- Applicators, the exchangeable tools of a 20 kN crimping press, slide in from the front along this part. It locates them sideways and holds down their right edge.
- Datum: the ram's axis, and the top of the applicator plate.
- Applicator base: 6 mm thick, its end bevelled 30° from upright. The bevel's foot is 31 mm right of the axis.
- Above the base, the applicator's body comes out to 27 mm. A sheet guide on its side passes over this part 8 mm above the plate, and the guide's screw heads reach out to 31 mm.
- The plate ends 40 mm right of the axis and runs from 45 mm in front of it to 60 mm behind.
- A hand lever on the far side pushes the base against this part with about 0.9 kN. The crimping force goes straight down into the plate.
- Frequent changes, indoors; 600 pieces a year.

The lug is a bar 66 mm long with a dovetail flank that matches the base's 30° bevel. Under 0.9 kN from the side, the bevel also tries to lift it with 0.9 x tan 30° = 0.5 kN.

It is milled from C45, sole up, so that a 60° cutter reaches the flank. It is then hardened, because steel bases rub along it at every change.

The overhang ends 27.5 mm from the axis, half a millimetre short of the applicator's body. The height of 7 mm leaves 1 mm under the passing sheet guide. For the same reason the two M4 heads are sunk 4 mm, flush with the top.

Screws in 4.5 mm holes could shift by a quarter of a millimetre, and the tools with them. Two 4 mm pins therefore fix the position and take the side thrust.

The front corner is cut back 5 mm across and 6 mm along, to catch the base as it enters.

CAD program (CadQuery, mm):

```python
"""Fixed lug."""

from math import radians, tan
import cadquery as cq

CLEAR = {3: 3.4, 4: 4.5, 5: 5.5, 6: 6.6, 8: 9, 10: 11}
COUNTERBORE = {3: 6, 4: 7.5, 5: 9.5, 6: 10.5}
SPRING_PIN = (4, 16)  # ISO 8752
PLATE_X = (-112, 40)
BASE_X = (-70, 31)
BASE_T = 6
BEVEL_ANGLE = 30
BEVEL = BASE_T * tan(radians(BEVEL_ANGLE))
LUG_LINE, LUG_H, LUG_SINK = 34.5, 7, 4
LUG_SCREWS, LUG_PINS = [(LUG_LINE, y) for y in (-22, 22)], [(LUG_LINE, y) for y in (-10, 10)]
DOVETAIL_LEAD = (5, 6)  # across and along, on the corners that meet as the applicator goes in
LUG_HALF = 33


def lead_in(corner, size):
    """The triangle that comes off a corner; size is signed, toward the piece."""
    return [corner, (corner[0] + size[0], corner[1]), (corner[0], corner[1] + size[1])]


lug = (
    cq.Workplane("XZ")
    .polyline([
        (BASE_X[1], 0),
        (PLATE_X[1], 0),
        (PLATE_X[1], LUG_H),
        (BASE_X[1] - BEVEL, LUG_H),
        (BASE_X[1] - BEVEL, BASE_T),
    ])
    .close()
    .extrude(LUG_HALF, both=True)
)

lug = lug.cut(
    cq.Workplane("XY")
    .polyline(lead_in((BASE_X[1] - BEVEL, -LUG_HALF), DOVETAIL_LEAD))
    .close()
    .extrude(LUG_H)
)

lug = (
    lug.faces(">Z")
    .workplane(origin=(0, 0, 0))
    .pushPoints(LUG_SCREWS)
    .cboreHole(CLEAR[4], COUNTERBORE[4], LUG_SINK)
    .faces(">Z")
    .workplane(origin=(0, 0, 0))
    .pushPoints(LUG_PINS)
    .hole(SPRING_PIN[0])
)

result = lug
```
